The right flank of a mower's tilting hood must let warm air out through a mesh fixed to its inside, and 40 are needed a year. From its lower knee, in mm forward and up, its neighbours' edges run through (260, −79), (180, 176), (0, 269), (−299, 267), (−299, 89) and (−125, 90); it lies 145 mm from the machine's middle ahead of the knee and widens evenly to 206 mm at the rear. A latch pulls with 60 N on a keeper whose 20 mm foot starts 4 mm above the lower front edge, and the hood is lifted by hand.

The flank needs an edge to weld to and as much open area as possible, so it is a frame round one large window. I cut it from 2 mm DC01, which is stiff enough for a 60 N latch and light to lift.

The widening starts at the knee, so one upright bend of about 11.5 degrees gives the whole shape. The window runs across it, and only the upper and lower strips are actually bent.

The strips are 24 mm wide. That is just enough for the latch keeper, whose foot ends 24 mm above the edge, and it gives the mesh a border to be tacked to. The rear strip is about 37 mm wide. Cutting window and outline in one laser pass keeps all edges true to each other before folding.

CAD program (CadQuery, mm):

```python
"""Hood right side. x forward, y left, z up; y = 0 is the machine's middle, and the lower knee, from which the brief measures, is at x = 235, z = 573."""

import math
import cadquery as cq

HOOD_T = 2
HOOD_Y = 145
HOOD_REAR_Y = 206
HOOD_FRAME = 24
HOOD_PROFILE = [(495, 494), (415, 749), (235, 842), (-64, 840)]
HOOD_CUT = [(-64, 662), (110, 663), (235, 573)]


def between(a, b, x):
    return x, a[1] + (b[1] - a[1]) * (x - a[0]) / (b[0] - a[0])


def edges_of(points):
    return zip(points, [*points[1:], points[0]])


def inset(points, margins):
    """An anticlockwise outline with its edges moved inward, each by its own margin."""
    lines = []
    for (a, b), margin in zip(edges_of(points), margins):
        nx, ny = (a[1] - b[1]) / math.dist(a, b), (b[0] - a[0]) / math.dist(a, b)
        lines.append((nx, ny, nx * a[0] + ny * a[1] + margin))
    return [
        (
            (p[2] * q[1] - q[2] * p[1]) / (p[0] * q[1] - q[0] * p[1]),
            (p[0] * q[2] - q[0] * p[2]) / (p[0] * q[1] - q[0] * p[1]),
        )
        for p, q in zip([lines[-1], *lines], lines)
    ]


HOOD_OUTLINE = HOOD_PROFILE + HOOD_CUT
HOOD_KNEE_X = HOOD_PROFILE[2][0]
HOOD_RAKE = (HOOD_REAR_Y - HOOD_Y) / (HOOD_KNEE_X - HOOD_PROFILE[3][0])

window = inset(HOOD_OUTLINE, [HOOD_FRAME] * 3 + [36] + [HOOD_FRAME] * 3)

# The bend at the knee: its radii, and how far the flat panels stay back from the knee
angle = math.atan(HOOD_RAKE)
r_out = 1.5 * HOOD_T
r_in = r_out + HOOD_T
back = r_in * math.tan(angle / 2)
front_x = HOOD_KNEE_X + back
rear_x = HOOD_KNEE_X - back * math.cos(angle)


def panel(rake, way):
    """The flat frame on one side of the knee (way: 1 front, -1 rear), raked outward by an angle."""
    c, s = math.cos(rake), math.sin(rake)
    plane = cq.Plane(origin=(HOOD_KNEE_X, -HOOD_Y, 0), xDir=(c, s, 0), normal=(s, -c, 0))
    outline, opening = [
        [((x - HOOD_KNEE_X) / c, z) for x, z in points] for points in (HOOD_OUTLINE, window)
    ]
    zone = cq.Workplane(plane).center(way * (back + 500), 700).rect(1000, 1000).extrude(HOOD_T)
    return (
        cq.Workplane(plane)
        .polyline(outline).close()
        .polyline(opening).close()
        .extrude(HOOD_T)
        .intersect(zone)
    )


def bend(z0, z1):
    """The bent strip between the two panels, from z0 to z1."""
    def at(r, a):
        return -r * math.sin(a), r * math.cos(a)

    return (
        cq.Workplane("XY", origin=(front_x, -HOOD_Y - r_in, z0))
        .moveTo(*at(r_in, 0))
        .threePointArc(at(r_in, angle / 2), at(r_in, angle))
        .lineTo(*at(r_out, angle))
        .threePointArc(at(r_out, angle / 2), at(r_out, 0))
        .close()
        .extrude(z1 - z0)
    )


# Each bend is as long as the edge that both panels have there
upper = bend(
    between(window[1], window[2], rear_x)[1],
    between(HOOD_OUTLINE[1], HOOD_OUTLINE[2], front_x)[1],
)
lower = bend(
    between(HOOD_OUTLINE[5], HOOD_OUTLINE[6], rear_x)[1],
    between(window[5], window[6], front_x)[1],
)

result = panel(0, 1).union(upper).union(lower).union(panel(angle, -1))
```
